- This is the outer race of the ball row at the far end of a bicycle pedal. It sits in the glass-filled nylon body and turns with it.
- Datum: the body's shoulder, measured toward the open end.
- Body: bore 19.35 mm from 0 to 6.5 mm, then 19.7 mm. The shoulder's corner can be moulded to follow the cup.
- Balls: 13 of 3.175 mm, centres on a 13.92 mm circle at 2.88 mm. They press at 30 degrees from the radial, toward the shoulder.
- Spindle: an 8 mm thread passes through the middle.
- Cone: its 10.64 mm nose begins at 1.76 mm; it is 14 mm across further out.
- Load: up to about 920 N across the axis. In normal riding the spindle bends and tilts the row by about half a degree.
- Loose balls must not drop through into the body during assembly.
- Greased and sealed in.
- Needed: 40,000 a year.

The race must be hard, yet the piece is only a thin ring in plastic. Strip of 16MnCr5 is drawn to shape, pierced, case hardened and ground on the race.

The outside is 19.5 mm, a 0.15 mm press in the nylon. The finished wall is 1.15 mm throughout, as drawing prefers, so the corner is R3 outside and R1.85 inside. That inner corner is the race. At 0.58 of the ball diameter it is open enough for the balls to shift as the row tilts.

A height of 6.5 mm encloses the balls, which reach 4.5 mm, and gives the wall a straight length to grip the bore. The 10 mm hole clears the thread by 1 mm all round; a 3.175 mm ball cannot pass that gap. The floor stays 0.6 mm clear of the cone's nose.

The part in CadQuery (millimetres):

```python
"""Cup."""

import cadquery as cq

CUP_D = 19.5
CUP_H = 6.5
CUP_WALL = 1.15

race_r = 1.85
cup_hole = 10
corner_r = CUP_WALL + race_r  # outside the cup

cup = (
    cq.Workplane("XY")
    .circle(CUP_D / 2)
    .extrude(CUP_H)
    .edges("<Z")
    .fillet(corner_r)
    .faces(">Z")
    .shell(-CUP_WALL)
    .faces(">Z")
    .workplane(origin=(0, 0, CUP_H))
    .hole(cup_hole)
)

result = cup
```
